A heavy battery drawer tips forward as it is pulled out, and a track on each side must hold its tail roller both up and down. The roller is 52 in diameter and 24 wide, and travels 1,450. Positions count along the track from the middle of that travel. Hangers, 60 wide, are welded to the track's back at -805, 275 and 815. From their faces it is 29 to the roller's middle and 42 to the drawer's side. At the drawn-out end, -725, the roller lifts with 3.9 kN; between the first two hangers the worst bending is 0.45 kN m. At both ends a sleeve of 22 diameter and 53 long, on an upright M12 bolt, stops the roller. We need 80 tracks a year.

A roller that pushes down at one end of its travel and up at the other wants a channel. It is 70 x 40 with 8 mm walls, in S355. That is not a stock channel, and rolled ones near this size have sloping flanges, so I saw it lengthwise from hot-finished square tube, 70 x 70 x 8. The tube's inside corners, drawn sharp here, have a radius of about 8 and stay clear of the roller, which runs 9 from the web. Inside it is 54 high, so the 52 roller has 2 of play and the 53 sleeve slips in. But such tube may be 0.7 under size outside and a little thick in the wall, and would then pinch the sleeve. So once it is sawn, a 53.5 gauge must slide along the roller's path from end to end; where it sticks, I mill the flanges inside.

The flange decides the wall. The roller's middle is about 21 from the web, so 3.9 kN bends the flange with 83 N m. If 80 mm of its length works, 8 mm sees 97 MPa; 5 mm walls, with the web 3 further from the roller, would see 280. As a beam between hangers the channel is at only 22 MPa.

It is 1,690 long, so it ends flush with the last hanger. Holes of 13.5 go through both flanges at 762 either side of the middle: half the travel plus the radii of roller and sleeve. They are 25 from the back, in the roller's path.

The part in CadQuery (millimetres):

```python
"""Tray rail. Channel along z, open toward +y, that holds a tail roller of the battery drawer up and down. The holes take its two stops."""

import cadquery as cq

DRAWER_TRAVEL = 1450
ROLLER_D = 52
CHANNEL_H = 70
CHANNEL_W = 40
CHANNEL_WALL = 8
CHANNEL_L = 1690
STOP_PLAY = 1  # a stop sleeve slides in between the painted flanges; the lock nut of its bolt is only run up snug
STOP_SLEEVE, STOP_GAUGE = (13, 22, CHANNEL_H - 2 * CHANNEL_WALL - STOP_PLAY), 25
STOP_ALONG = (DRAWER_TRAVEL + ROLLER_D + STOP_SLEEVE[1]) / 2
CLEAR = {3: 3.4, 4: 4.5, 5: 5.5, 6: 6.6, 8: 9, 10: 11, 12: 13.5, 16: 17.5, 20: 22}  # ISO 273 clearance holes
STANDING = (True, False, True)
SIDES = (-1, 1)

channel = cq.Workplane("XY").box(CHANNEL_H, CHANNEL_W, CHANNEL_L, centered=STANDING).cut(
    cq.Workplane("XY", origin=(0, CHANNEL_WALL, 0)).box(
        CHANNEL_H - 2 * CHANNEL_WALL, CHANNEL_W, CHANNEL_L, centered=STANDING
    )
)
stop_holes = (
    cq.Workplane("YZ")
    .pushPoints([(STOP_GAUGE, s * STOP_ALONG) for s in SIDES])
    .circle(CLEAR[12] / 2)
    .extrude(CHANNEL_H / 2, both=True)
)
rail = channel.cut(stop_holes)

result = rail
```
